- Front half of the housing of a small stabilised camera. Datum: centre of the pitch axis (x); the lens looks toward -y; mm.
- Rear half: glued to it at y=0. Its tongues, 1 wide, enter 1.2 deep at x=0 and reach out to z=±7.5.
- Pitch motor: stub 3.6 across with a flat at y=-1.3, reaching from x=11.4 in to 10.2; glued in.
- Bearing axle: 5 across, reaching in to x=-10.2; glued in.
- Fork arms: inner faces at x=±11.9.
- Lens: 7 across, to y=-7.8; its holder is 8.6 square, to y=-2.
- Lens bezel: glued on at y=-10, with a plug 11.4 across, cut flat at z=±4.85.
- At 105° down, the housing's underside meets a fixed lug, whose nearest edge is at y=9.17, z=-6.2, with 2 mN·m, about 0.3 N.
- Light, for quick response. 30,000 yearly.

Light weight and a shape closed around the lens lead to a thin moulding: PC-ABS with a nominal wall of 1 mm, drawn straight forward from the joint at y=0.

Half a barrel, 16.1 mm across, runs along the pitch axis and ends at x=±11.4, which leaves 0.5 mm to each fork arm. Its ends are solid, to seat the stub and the axle: 1.8 mm thick at the joint and up to 2.8 mm further forward. They may sink a little as they cool, mostly out of sight beside the fork arms. A snout tapers forward from it, from 21.2 x 17.4 mm at the joint to 18.6 x 13.2 mm at the face. The taper serves as draft and keeps the nose small as it swings.

The joint passes through the pitch axis, so each half holds half of the stub's keyed hole and half of the axle's hole. Both can be formed without slides, and the flat carries the motor's torque. The opening in the face is 11.5 mm across and cut flat at ±4.9 mm, so the bezel's plug can't turn. The lug's 0.3 N needs no reinforcement.

CAD program (build123d, mm):

```python
"""Camera front."""

import math
from build123d import *

WALL = 1.0
STUB_D = 3.6
STUB_FLAT = 1.3
DRUM_D = 16.4
CAMERA_HALF = 11.4
SNOUT = [(0, 10.6, 8.7, 3), (-4.5, 10.3, 8.3, 3), (-10, 9.3, 6.6, 2.5)]
IDLER = (5, 8, 2)  # ball bearing MR85


def tan(degrees):
    return math.tan(math.radians(degrees))


def oblong(x0, x1, y0, y1, r=0):
    return [(x0, y0, r), (x1, y0, r), (x1, y1, r), (x0, y1, r)]


def inset(corners, by):
    """The outline with each side moved inward."""
    points = [Vector(c[0], c[1]) for c in corners]
    way = math.copysign(1, sum(a.cross(b).Z for a, b in zip(points, points[1:] + points[:1])))
    moved = []
    for k, p in enumerate(points):
        a, b = (p - points[k - 1]).normalized(), (points[(k + 1) % len(points)] - p).normalized()
        q = p + Vector(-a.Y - b.Y, a.X + b.X) * (way * by / (1 + a.dot(b)))
        ease = corners[k][2] if len(corners[k]) > 2 else 0
        moved.append((q.X, q.Y, ease and max(ease - by * way * a.cross(b).Z / (1 + a.dot(b)), 0.25)))
    return moved


def outline(corners, axis="z", at=0.0, flowing=False):
    """A closed wire square to the axis. Corners are (u, v, ease): each is rounded from that far before it to that far after it."""
    place = {"x": lambda u, v: Vector(at, u, v), "y": lambda u, v: Vector(u, at, v), "z": lambda u, v: Vector(u, v, at)}[axis]
    points, ends, edges = [place(*c[:2]) for c in corners], [], []
    for k, p in enumerate(points):
        a, b = points[k - 1] - p, points[(k + 1) % len(points)] - p
        ease = corners[k][2] if len(corners[k]) > 2 else 0
        before, after = min(ease, 0.45 * a.length), min(ease, 0.45 * b.length)
        if not flowing:
            before = after = min(before, after)
        ends.append((p + a.normalized() * before, p, p + b.normalized() * after))
    for (start, p, end), (following, *_) in zip(ends, ends[1:] + ends[:1]):
        if (end - start).length > 1e-6:
            edges.append(Edge.make_bezier(start, p, end) if flowing else Edge.make_tangent_arc(start, p - start, end))
        edges.append(Edge.make_line(end, following))
    return Wire(edges)


def slab(corners, start, end, draft=0.0, axis="z"):
    """The outline drawn out along the axis, narrowing from start to end by the draft."""
    first = outline(corners, axis, start)
    if draft:
        return Solid.make_loft([first, outline(inset(corners, abs(end - start) * tan(draft)), axis, end)], ruled=True)
    return Solid.extrude(Face(first), Vector(*((end - start) * (axis == name) for name in "xyz")))


def block(x0, x1, y0, y1, z0, z1):
    return Solid.make_box(abs(x1 - x0), abs(y1 - y0), abs(z1 - z0), Plane((min(x0, x1), min(y0, y1), min(z0, z1))))


def post(place, d, start, end, draft=0.0, axis="z"):
    """A round boss or hole along the axis, of diameter d at start, narrowing by the draft."""
    u, v = place
    plane = Plane({"x": (start, u, v), "y": (u, start, v), "z": (u, v, start)}[axis], z_dir=[math.copysign(axis == name, end - start) for name in "xyz"])
    length = abs(end - start)
    return Solid.make_cone(d / 2, d / 2 - length * tan(draft), length, plane) if draft else Solid.make_cylinder(d / 2, length, plane)


def cut(*shapes):
    add(list(shapes), mode=Mode.SUBTRACT)


def stub(place, start, end, axis, play=0.0):
    """The rotor's stub with its flat, or the hole for it."""
    u, v = place
    r = STUB_D / 2 + 1
    flat = oblong(u - STUB_FLAT - play, u + r, v - r, v + r) if axis == "x" else oblong(u - r, u + r, v - STUB_FLAT - play, v + r)
    return post(place, STUB_D + 2 * play, start, end, 0, axis) & slab(flat, start, end, 0, axis)


def camera_shell(rows):
    """Half of the camera's housing, open at y = 0: a snout through the rows, and half a barrel along the pitch axis."""
    way = math.copysign(1, rows[-1][0])
    section = lambda row, wall: inset(oblong(-row[1], row[1], -row[2], row[2], row[3]), wall)
    with BuildPart() as shell:
        add(post((0, 0), DRUM_D - 0.3, -12, 12, 0, "x") & slab(oblong(-CAMERA_HALF, CAMERA_HALF, -10, 10), 0, 10 * way, 0.6, "y"))
        add(Solid.make_loft([outline(section(r, 0), "y", r[0], flowing=True) for r in rows]))
        cut(Solid.make_loft([outline(section(r, WALL), "y", r[0] - way * WALL * k / 2 - way * 0.2 * (k == 0), flowing=True) for k, r in enumerate(rows)]))
        cut(stub((0, 0), 9, 12, "x", 0.03), post((0, 0), IDLER[0] + 0.06, -9, -12, 0, "x"))
    return shell.part


def lens_eye(d, half, start, end):
    return post((0, 0), d, start, end, 0, "y") & block(-d, d, start, end, -half, half)


with BuildPart() as front:
    add(camera_shell(SNOUT))
    cut(lens_eye(11.5, 4.9, SNOUT[-1][0] - 1, SNOUT[-1][0] + 2))

result = front.part
```
